A small indoor quadcopter lands on furniture and stands on the undersides of its four motor housings, each of which needs a soft foot that doesn't mark or slide. The housing's floor is 1 mm thick, lies 2 mm above the ground and has a 2 mm hole in its middle; motor leads sweep close over the inside of that floor, so hardly anything may stand up there. When a thumb presses hard on the power button, a front foot carries about 10 N, and feet must go in by hand from below without glue, 800,000 of them a year.

A soft foot that fits by hand suggests one piece of rubbery material with its own barb. Black TPE, injection moulded, grips a table top and lets the barb squeeze through the hole.

The pad is 3.8 mm across and 2 mm high, with a rounded lower edge. Its shoulder bears on the housing round the 2 mm hole, so the 10 N goes through the pad into the floor, and the stem carries none of it.

The neck is 2 mm across and 1 mm long, to match the hole and the floor. Above it the barb widens to 2.6 mm, which leaves 0.3 mm all round to hold the foot in. It tapers to 1.6 mm at the tip, so that it finds the hole. The barb is only 0.45 mm high, to stay under the leads.

CAD program (CadQuery, mm):

```python
"""Foot."""

import cadquery as cq

WALL = 1
POD_BOTTOM = 2
FOOT_D = 3.8
FOOT_HOLE_D, FOOT_BARB_D, FOOT_BARB_H = 2, 2.6, 0.45

neck = POD_BOTTOM + WALL
foot = (
    cq.Workplane("XZ")
    .polyline([
        (0, 0),
        (FOOT_D / 2 - 0.1, 0),
        (FOOT_D / 2, POD_BOTTOM),
        (FOOT_HOLE_D / 2, POD_BOTTOM),
        (FOOT_HOLE_D / 2, neck),
        (FOOT_BARB_D / 2, neck),
        (FOOT_HOLE_D / 2 - 0.2, neck + FOOT_BARB_H),
        (0, neck + FOOT_BARB_H),
    ])
    .close()
    .revolve(360, (0, 0), (0, 1))
    .faces("<Z")
    .edges()
    .fillet(0.6)
)

result = foot
```
